- Drives one of two lug rows inside a rubber track belt. Two discs sit on each hub, mirrored: 160 a year.
- Belt: its inner face runs at 173 mm radius, 16 lugs to a turn. A lug is 40 long at its root, 16 at its tip and 20 high. Its flanks lean 20 degrees over the 10 mm next to the root, where it should be driven.
- The lug row starts at the hub's face and runs 48.5 mm outward.
- Hub: a face 154 across, a centring boss of 99.8, and eight M8 threads on 126, the first 11.25 degrees from a lug's middle.
- Torque: 200 Nm a disc for long spells, 500 Nm peak, on at least three lugs.
- Runs in dry and wet sand, without grease.

Sand sticks to grease and grinds metal teeth, so I use acetal, which runs dry against rubber. It is routed from plate in one set-up.

The gaps copy the lug: 20 degree flanks with 1 mm of play each side, and 3 mm spare below the tip. At 500 Nm a tooth carries about 1.0 kN, some 18 mm above its root. The root is 34 wide and 30 thick, so it sees about 3 MPa.

The rim is 30 thick for bearing width on the lug, and the web only 20. Eight 44 mm windows in the web let sand fall out.

Screws would creep loose in plastic. Each hole is therefore 12 mm, for a pressed-in steel sleeve that takes the screw's preload, with a 20 mm counterbore that sinks the head. Peak torque puts 1 kN on each sleeve, or 9 MPa on the 9 mm of acetal round it. The bore of 100 centres the disc on the boss.

CAD program (CadQuery, mm):

```python
"""Sprocket disc."""

import math
import cadquery as cq

LUG_H = 20
LUG_ROOT = 40
LUG_ANGLE = 20
LUG_PLAY = 1
SPROCKET_R = 173
TEETH = 16
DISC_T, DISC_RIM_T, DISC_RIM_R, DISC_PCD, DISC_SCREWS, DISC_BORE, DISC_SINK, WINDOW_PCD, WINDOW_D = 20, 30, 136, 126, 8, 100, (20, 11), 212, 44
SLEEVE_D = 12


def circle(pcd, count, start=0.0):
    return [(pcd / 2 * math.cos(a := math.radians(start + 360 * k / count)), pcd / 2 * math.sin(a)) for k in range(count)]


def lug_half(depth):
    """Half the length of a drive lug, on the line of its bearing flank, at that depth under the belt."""
    return LUG_ROOT / 2 - depth * math.tan(math.radians(LUG_ANGLE))


DISC_HOLES, DISC_WINDOWS = circle(DISC_PCD, DISC_SCREWS, 90 / DISC_SCREWS), circle(WINDOW_PCD, 8, 22.5)
TOOTH_GAP = [(SPROCKET_R - depth, s * (lug_half(depth) + LUG_PLAY)) for s, depth in ((-1, LUG_H + 3), (-1, -2), (1, -2), (1, LUG_H + 3))]

disc = cq.Workplane("XY").circle(SPROCKET_R).extrude(DISC_RIM_T)
disc = disc.cut(cq.Workplane("XY").workplane(offset=DISC_T).circle(DISC_RIM_R).extrude(DISC_RIM_T))

gap = cq.Workplane("XY").polyline(TOOTH_GAP).close().extrude(DISC_RIM_T).edges("|Z").edges("<X").fillet(5)
for k in range(TEETH):
    disc = disc.cut(gap.rotate((0, 0, 0), (0, 0, 1), 360 * k / TEETH))

disc = (
    disc.copyWorkplane(cq.Workplane("XY", origin=(0, 0, DISC_T)))
    .pushPoints([(0, 0)])
    .hole(DISC_BORE)
    .pushPoints(DISC_WINDOWS)
    .hole(WINDOW_D)
    .pushPoints(DISC_HOLES)
    .cboreHole(SLEEVE_D, *DISC_SINK)
)

result = disc
```
